- Output plate of a planetary stage in a robot's hip: it collects the torque of three planets and passes it to a shaft.
- Datum: the shaft's shoulder, z = 0, z toward the motor.
- Shaft: 12 mm across at the shoulder; ends in a hexagon, 9.98 mm across flats and 5.8 mm long, with an M4 thread in its end.
- Planets: three, bore 5.2 mm, axes 18 mm from the shaft's, z = 10 to 20.
- The motor's gear reaches down to z = 10 on the axis.
- Surrounding housing: 61 mm bore, floor at z = −0.5. This plate traps the housing, which hides two screws needed for service, so it must come off with a hex key.
- Torque: 2.5 N m continuous, 5 N m peak, both ways; greased.
- Four a year.

Service decides how this plate is held: it can't be pressed or bonded on. It slides onto the hexagon and is clamped by one M4 button-head screw with a large washer, 12 mm across and 1 mm thick; an ordinary 9 mm washer would drop into the hexagonal hole. The hexagonal hole is 6 mm deep under the washer, against 5.8 mm of hexagon, so the screw pulls the plate onto the shoulder and not merely onto the shaft's end.

A recess 14.5 mm across and 3.5 mm deep hides the washer and the 2.2 mm screw head from the motor's gear; a cap screw's 4 mm head would hit it. Hole and recess add up to a thickness of 9.5 mm, which leaves 0.5 mm to the planets.

At peak each planet pin carries 5 / (3 × 0.018) = 93 N, centred 5.5 mm above the plate: 42 MPa of bending in a 5 mm steel pin. The full 9.5 mm holds each pin upright. The disc is 45 mm across, which leaves 2 mm outside the pins.

It is turned from 7075, broached for the hexagon, and reamed for the pins in a jig.

CAD program (CadQuery, mm):

```python
"""Output plate. Slid onto the shaft's hexagon and held by an end screw: with that out, plate and surrounding housing lift off, and bare two screws.
The shaft's shoulder, the brief's z = 0, lies at z = 36.5 here."""

import math
import cadquery as cq

SUN_Z = 15
PLANET_Z = 21
PLANET_M = 1
PLANET_R = PLANET_M * (SUN_Z + PLANET_Z) / 2
CARRIER_D, CARRIER_T, CARRIER_HEX = 45, 6, 10
SLIDE_CARRIER_Z = 36.5
END_RECESS = (14.5, 3.5)
SLIDE_PIN = (5, 20)
SLIDE_CARRIER_TOP = SLIDE_CARRIER_Z + CARRIER_T + END_RECESS[1]
LEAD = 0.3


def polar(r, angles):
    return [(r * math.cos(math.radians(a)), r * math.sin(math.radians(a))) for a in angles]


def circle_of(r, count, start=0):
    return polar(r, [start + 360 * k / count for k in range(count)])


hexagon = (
    cq.Workplane("XY", origin=(0, 0, SLIDE_CARRIER_Z))
    .polyline(circle_of(CARRIER_HEX / 2 / math.cos(math.radians(30)), 6, 30))
    .close()
    .extrude(SLIDE_CARRIER_TOP - SLIDE_CARRIER_Z)
)

result = (
    cq.Workplane("XY", origin=(0, 0, SLIDE_CARRIER_Z))
    .circle(CARRIER_D / 2)
    .extrude(SLIDE_CARRIER_TOP - SLIDE_CARRIER_Z)
    .edges("%CIRCLE")
    .chamfer(LEAD)
    .faces(">Z")
    .workplane(origin=(0, 0, 0))
    .hole(*END_RECESS)
    .faces(">Z")
    .workplane(origin=(0, 0, 0))
    .pushPoints(circle_of(PLANET_R, 3))
    .hole(SLIDE_PIN[0])
    .cut(hexagon)
)
```
